On the deck of a small ocean boat we need a little housing for a stop switch and for the lead of a sea probe. If it floods, the hull must stay dry, so both leads enter the hull through glands of their own.

Zero is the housing's centre, on top of a squeezed sponge seal 3.2 mm thick; x forwards, y to port.

- Glands from the deck at (8, 10) and (4, -12). Each has a nut 18.5 mm across its corners; they reach 4 mm above zero.
- Four M4 screws come up through the deck at (±17, ±29).
- The switch has an M10 stem 10 mm long and a hand-turned cap of 20 mm. It sits on top, above the first gland.
- The probe's lead leaves astern through an M10 fitting.
- An antenna's base begins at x = 28, a solar panel at x = -33.

Breaking seas, sun, careless boots. 100 a year.

It has to be tight at the deck, roomy for nuts, and small enough for the gap between antenna and panel. I make it 48 × 72 × 36 mm.

The room inside is 42 × 46 mm with walls of 3 mm fore and aft and on top. At the bottom the walls turn inwards to a foot at least 6 mm wide, which gives the sponge a proper seat. The mouth is still 36 mm wide, so the forward gland's nut, which reaches x = 17.3, just clears.

Both ends are solid for 13 mm. They hold M4 threaded inserts in blind holes 10 mm deep, so no screw opens into the room.

Holes of 10.2 mm take the switch in the top and the probe's fitting in the aft wall, 21 mm up. The upper edges are rounded.

Inward foot and thick ends would need a complicated mould. Powder-printed PA12 makes them in one tough piece, and paint closes its pores and shields it from sun.

The model, in build123d:

```python
"""Deck box."""

from build123d import *

CLEAR = {3: 3.4, 4: 4.5, 5: 5.5, 6: 6.6, 8: 9, 10: 10.2}
FLOOR = (Align.CENTER, Align.CENTER, Align.MIN)
BOX = (48, 72, 36)
BOX_WALL = 3
KEY_AT = (8, 10)
PROBE_LEAD = (4, -12)
PROBE_LEAD_Z = 21
BOX_SCREWS, BOX_ROOM, BOX_LAND = [(x, y) for x in (-17, 17) for y in (-29, 29)], 46, 6  # the room's width, and the least width of its seat on the gasket


def deck_box_mouth():
    with BuildSketch() as sketch:
        RectangleRounded(BOX[0] - 2 * BOX_LAND, BOX_ROOM, 3)
    return sketch.sketch


with BuildPart() as box:
    with BuildSketch():
        RectangleRounded(BOX[0], BOX[1], 6)
    extrude(amount=BOX[2])
    fillet(box.edges().group_by(Axis.Z)[-1], 2)
    with BuildSketch(Plane.XY.offset(BOX_WALL)):
        RectangleRounded(BOX[0] - 2 * BOX_WALL, BOX_ROOM, 3)
    extrude(amount=BOX[2] - 2 * BOX_WALL, mode=Mode.SUBTRACT)
    extrude(deck_box_mouth(), amount=BOX_WALL, mode=Mode.SUBTRACT)  # leaves a foot inside, for the gasket
    with Locations(*BOX_SCREWS):
        Cylinder(2.5, 10, align=FLOOR, mode=Mode.SUBTRACT)  # inserts
    with Locations(Plane.YZ.offset(-BOX[0] / 2)):
        with Locations((PROBE_LEAD[1], PROBE_LEAD_Z)):
            Cylinder(CLEAR[10] / 2, 10, mode=Mode.SUBTRACT)  # probe cable
    with Locations((*KEY_AT, BOX[2])):
        Cylinder(CLEAR[10] / 2, 10, mode=Mode.SUBTRACT)  # key switch

result = box.part
```
